Two of these side plates hold a camera head's shelf out from a rover's sloping aluminium torso.

- Datum: the head's pan axis and the shelf's underside; distances run rearward and up.
- The shelf is 8 mm thick and 66 mm wide, and runs from −62 to +62 mm. One plate stands on each side of it.
- The torso's skin, 8 mm aluminium, passes +65 mm at height 0 and leans back 0.545 mm for each millimetre of height. It ends at height 83 mm.
- A motor 60 mm square stands on the shelf between the plates.
- The head turns above it, from height 144 mm, where the heads of its lowest screws are.
- Load: a 5 kg head on rough ground, its centre of mass some 270 mm up; allow 3 g.
- Outdoors. Four a year.

Each plate is a small bracket, welded along its sloping rear edge to the torso and along its foot to the shelf. Laser-cut 5052-H32 suits both welds, and the laser cuts the slope at no extra effort.

The rear edge follows the torso's lean exactly, which gives a seam about 95 mm long. In front the plate is 65 mm high and ends flush with the shelf at −62 mm. Behind the motor it rises to 130 mm, 14 mm under the turning head. The top of that horn stands above the torso and carries no weld.

A fore-and-aft jolt of 3 g pulls with 150 N, 270 mm up, or 40 N m. Shared by two plates 4 mm thick and 65 mm high, that is about 7 MPa. Sideways the thin plates are softer, so the cameras' shaking has to be tested. The 66 mm between the plates leaves the motor 3 mm on each side.

The part in CadQuery (millimetres):

```python
"""Head cheek, drawn flat: x runs rearward and y up, from the rover's own origin. The head's pan axis lies at x = -150, the shelf's underside at y = 1060."""

import cadquery as cq

nose, brow = (-262, 735), (-85, 1060)  # outer faces
floor = (1060, 8)
front = (-212, 1200)
plate = 4
cheek = ((-212, 1125), (-95, 1125), (-55, 1190))


def brow_y(z):
    (y0, z0), (y1, z1) = nose, brow
    return y0 + (z - z0) * (y1 - y0) / (z1 - z0)


low, top = floor[0], cheek[-1][1]

result = (
    cq.Workplane("XY")
    .polyline([(front[0], low), (brow_y(low), low), (brow_y(top), top), *cheek[::-1]])
    .close()
    .extrude(plate)
)
```
